On the right side of a restaurant robot's base we want a round, replaceable trim piece, at most 170 mm across, that marks the drive wheel behind the skirt and takes the scuffs from furniture; 3,000 are needed a year. Taking its centre as datum, with y forward and z up, the skirt there is a 3.5 mm plastic wall that leans outward by 0.65 degrees toward the top, with 3 mm holes at (-50, 0), (25, -43) and (25, 43) for 2.5 x 8 tapping screws from inside. From y = 60 forward the skirt curves inward, by 1.8 mm at y = 78. A rubber bumper runs forward from y = 38 with its top at z = -67, and its end stands 2 mm off the skirt; the piece must clear it. The piece may stand out by 12 mm at most, and must leave free a lidar's view, which passes from y = 48 forward between z = 26 and z = 40.

Scuffs call for a tough piece that can be changed by itself, so this is a moulded ABS cap, 152 mm across, with a 2 mm wall. It stands about 8.5 mm off the skirt. A raised ring round the edge lies 0.9 mm above the edge of the crown and 0.2 mm above its domed middle, so the ring rubs first.

The screws come from inside, so none shows, but the skirt has to come off to change the disc. Three bosses with 2 mm bores take their threads; an 8 mm screw reaches 4.5 mm behind the wall, with 2.5 mm of full thread and a 2 mm point. That is short, but it holds: if a chair leg presses on the front of the ring with 100 N, 45 mm ahead of two bosses, it pulls at the third screw, 75 mm behind them, with 100 x 45 / 75 = 60 N. The thread shears out of the ABS at some 390 N (3.14 x 2.5 x 2.5 mm at 20 MPa). Only these bosses touch the skirt. The rim ends 0.8 mm short, and up to 2.1 mm at the front, where the skirt curves away, so a slightly warped rim can't hold the disc off its seats. The bosses' ends and the rim are cut to the skirt's lean.

The flank has draft and the edge a 5.5 mm radius, so that chair legs slide off. A notch in the front edge continues the lidar's slot, and widens forward by half a degree a side.

The bumper sets the disc's size. The top corner of its end lies 77.0 mm from the disc's centre, and the rim reaches 75.8 mm, which leaves a gap of 1.2 mm. A disc 157 mm across would run 1.3 mm into the bumper there.

CAD program (build123d, mm):

```python
"""Right wheel disc, drawn in its place on the robot: x points to the right, y forward, and z up from the floor. The disc's centre lies at y = 80, z = 125."""

import math
from functools import cache
from build123d import *

SKIRT_ROWS = [(20, 249.8, -256, 256, 120, 92), (135, 251.1, -262, 257.5, 111, 92), (250, 252.4, -265, 259, 107, 92)]
SCAN_Z, SCAN_H, SCAN_END = 158, 16, 128  # lidar slot
DISC_D, DISC_Z, DISC_X, DISC_WALL = 151, 125, 259.5, 2  # with its draft the rim clears the bumper's end by 1.2
DISC_GAP = 0.8
DISC_SCREWS = [(-50, 0), (25, -43), (25, 43)]
AXLE_Y = 80


def tan(degrees):
    return math.tan(math.radians(degrees))


def skirt_x(z):
    (z0, x0, *_), (z1, x1, *_) = SKIRT_ROWS[:2]
    return x0 + (x1 - x0) * (z - z0) / (z1 - z0)


DISC_SEAT = Plane((skirt_x(0), 0, 0), (0, 1, 0), (100, 0, skirt_x(0) - skirt_x(100)))  # the skirt's right side


def outline(corners, inset=0):
    """A face through corners (u, v, radius), counter-clockwise, set in all round by inset."""
    points, bends = [Vector(*c[:2]) for c in corners], []
    for k, corner in enumerate(corners):
        into, out = (points[k] - points[k - 1]).normalized(), (points[(k + 1) % len(points)] - points[k]).normalized()
        turn, left = math.atan2(into.cross(out).Z, into.dot(out)), Vector(-into.Y - out.Y, into.X + out.X).normalized()
        tip = points[k] + left * (inset / math.cos(turn / 2))
        r = corner[2] - math.copysign(1, turn) * inset if len(corner) > 2 else 0
        reach = r * abs(math.tan(turn / 2))
        bends.append((tip - into * reach, tip + left * math.copysign(r / math.cos(turn / 2) - r, turn), tip + out * reach) if r > 0 else (tip,))
    edges = []
    for k, bend in enumerate(bends):
        edges += [Edge.make_line(bends[k - 1][-1], bend[0])] + ([Edge.make_three_point_arc(*bend)] if len(bend) > 1 else [])
    return Face(Wire(edges))


def symmetric(corners):
    """The corners of the right half, then those of the left."""
    return [*corners, *[(-c[0], *c[1:]) for c in reversed(corners) if c[0]]]


def across(corners, inset=0):
    """A side outline, drawn through the whole width."""
    return Solid.extrude(Plane.YZ.offset(-400) * outline(corners, inset), (800, 0, 0))


def peg(at, way, d, length, draft=0.7):
    """A boss or core pin that is d across at its start, and widens by its draft."""
    return Solid.make_cone(d / 2, d / 2 + length * tan(draft), length, Plane(at, z_dir=way))


def scan_slot():
    rise = (400 - SCAN_END) * tan(0.5)
    return across([(SCAN_END, SCAN_Z - SCAN_H / 2 + 1, 4), (400, SCAN_Z - SCAN_H / 2 + 1 - rise), (400, SCAN_Z + SCAN_H / 2 - 1 + rise), (SCAN_END, SCAN_Z + SCAN_H / 2 - 1, 4)])


def disc_body(inset):
    """A slightly domed crown inside a raised ring, about the x axis."""
    r = DISC_D / 2
    half = [(r + 0.8, 240), (r, DISC_X, 5.5), (r - 11, DISC_X, 8), (r - 15, DISC_X - 0.9, 8), (0, DISC_X - 0.1, 1500)]
    section = outline(symmetric(half), inset) & Face.make_rect(200, 600, Plane((100, 0, 0)))
    return Pos(0, AXLE_Y, DISC_Z) * Rot(0, 0, -90) * Solid.revolve(section.face(), 360, Axis.Y)


@cache
def make_right_disc():
    with BuildPart() as disc:
        add(disc_body(0))
        add(disc_body(DISC_WALL), mode=Mode.SUBTRACT)
        split(bisect_by=DISC_SEAT.offset(DISC_GAP))
        for y, z in DISC_SCREWS:
            add(peg((248, AXLE_Y + y, DISC_Z + z), (1, 0, 0), 5.2, 9.6))
            add(peg((248, AXLE_Y + y, DISC_Z + z), (1, 0, 0), 2.05, 9.2, -0.5), mode=Mode.SUBTRACT)
        split(bisect_by=DISC_SEAT)
        add(scan_slot(), mode=Mode.SUBTRACT)
    return disc.part


result = make_right_disc()
```
